On each steered wheel of a small vehicle this piece carries the brake caliper, 400 a year in all. Take the wheel's axis as datum. The steering knuckle is a steel block whose front face lies 20 mm ahead of that axis and is 45.5 mm high. The caliper bolts on with two M8 screws, 68 mm ahead of the axis and 20 mm above and below it, and its mounting face is level with the block's outer face. A hose fitting with a 14 mm hexagon leaves that same face at 91 mm. Braking pulls the caliper with up to 780 N, at 70 mm from the axis and 16 mm outward of the mounting face. Water and hot brake dust reach it.

A flat plate, welded by its edge to the block's front, puts the caliper's face where it must be. It is laser-cut from S355.

The brake force acts 50 mm from the weld, 39 N m on a root 36 mm wide and 6 mm thick, which is 30 MPa. It also acts 19 mm beside the plate's middle, and this twist of 15 N m adds about 38 MPa of shear. The twist, not the bending, speaks for 6 mm.

From the root the plate widens to 62 mm, which leaves 6.5 mm of metal beside each 9 mm screw hole. It ends at 80 mm. A corner of the fitting's hexagon comes in to 83 mm, so the fitting still turns freely. The outer corners are rounded to 10 mm.

CAD program (FreeCAD, mm):

```python
"""Front caliper plate."""

import FreeCAD as App
import Part
from FreeCAD import Vector

Z = Vector(0, 0, 1)
CLEAR = {3: 3.4, 4: 4.5, 5: 5.5, 6: 6.6, 8: 9, 10: 10.5, 16: 17}
CALIPER_PLATE_T = 6
CALIPER_HOLES = [(68, 20), (68, -20)]


def outline(points, t):
    """A closed outline, t thick; a third number rounds that corner."""
    corners = [Vector(p[0], p[1], 0) for p in points]
    part = Part.Face(Part.makePolygon(corners + corners[:1])).extrude(Z * t)
    for p in points:
        if len(p) > 2:
            middle = Vector(p[0], p[1], t / 2)
            edges = [e for e in part.Edges if e.CenterOfMass.distanceToPoint(middle) < 1e-4]
            part = part.makeFillet(p[2], edges)
    return part


def plate(points, t, *bores):
    """A flat piece on z = 0; bores are (diameter, points)."""
    part = outline(points, t)
    for d, centres in bores:
        for x, y in centres:
            part = part.cut(Part.makeCylinder(d / 2, t, Vector(x, y, 0)))
    return part


result = plate([(20, -18), (52, -31, 10), (80, -31, 10), (80, 31, 10), (52, 31, 10), (20, 18)], CALIPER_PLATE_T, (CLEAR[8], CALIPER_HOLES))
Part.show(result)
```
